In a motor fed with 400 V pulses, the winding must be insulated from its steel core at up to 150 °C. Each of the 18 slots is 120 mm long and widens from 5.4 mm at 31 mm from the axis to 9.9 mm at 43.5 mm, with 1.5 mm corner radii and a 2.4 mm mouth under thin tooth tips; 60 turns of 0.95 mm wire are drawn in, a separate strip closes the mouth from inside, and resin then fixes everything. The yearly need is 36,000.

The insulation has to survive coils being pulled along it, then years at 150 °C, while taking little room from the copper. Calendered aramid paper 0.25 mm thick does that, and can be die cut from strip and folded into a channel. No moulding tool is needed.

The channel follows the slot's floor and both sides, with its corners folded to the slot's 1.5 mm radius. Its legs run right up under the tooth tips and end square there: the tips keep the liner from rising when the coil goes in, and the closing strip can lap inside the legs.

It is 126 mm long, so 3 mm stands out at each end of the core. Without that overhang the wires would bend over the bare edge of the last sheet.

The model, in build123d:

```python
"""Slot liner."""

import math
from build123d import *

SHEET, SHEETS = 0.5, 240
CORE_L = SHEET * SHEETS
SLOTS = 18
TOOTH = 5.4
SLOT_TOP = 31
SLOT_FLOOR = 43.5
SLOT_CORNER = 1.5
SLOT_ANGLE = 360 / SLOTS
LINER_T, LINER_OVER = 0.25, 3


def slot_half_width(x, inset=0.0):
    """Half the width of the slot on the x axis, between parallel teeth."""
    half = math.radians(SLOT_ANGLE / 2)
    return x * math.tan(half) - (TOOTH / 2 + inset) / math.cos(half)


def slot_outline(top, inset=0.0):
    floor = SLOT_FLOOR - inset
    with BuildSketch() as slot:
        with BuildLine():
            Polyline(*[(x, side * slot_half_width(x, inset)) for x, side in ((top, -1), (floor, -1), (floor, 1), (top, 1))], close=True)
        make_face()
        fillet(slot.vertices().group_by(Axis.X)[-1], SLOT_CORNER - inset)
    return slot.sketch


top, leg = SLOT_TOP + 0.05, SLOT_ANGLE / 2
with BuildPart() as liner:
    with BuildSketch():
        add(slot_outline(SLOT_TOP - 0.5))
        add(slot_outline(SLOT_TOP - 1, LINER_T), mode=Mode.SUBTRACT)
        for side in (1, -1):  # the legs end square, under the tooth tips
            with Locations(Location((top, side * slot_half_width(top)), side * leg)):
                Rectangle(6, 6, align=(Align.MAX, Align.CENTER), mode=Mode.SUBTRACT)
    extrude(amount=CORE_L + 2 * LINER_OVER)

result = liner.part
```
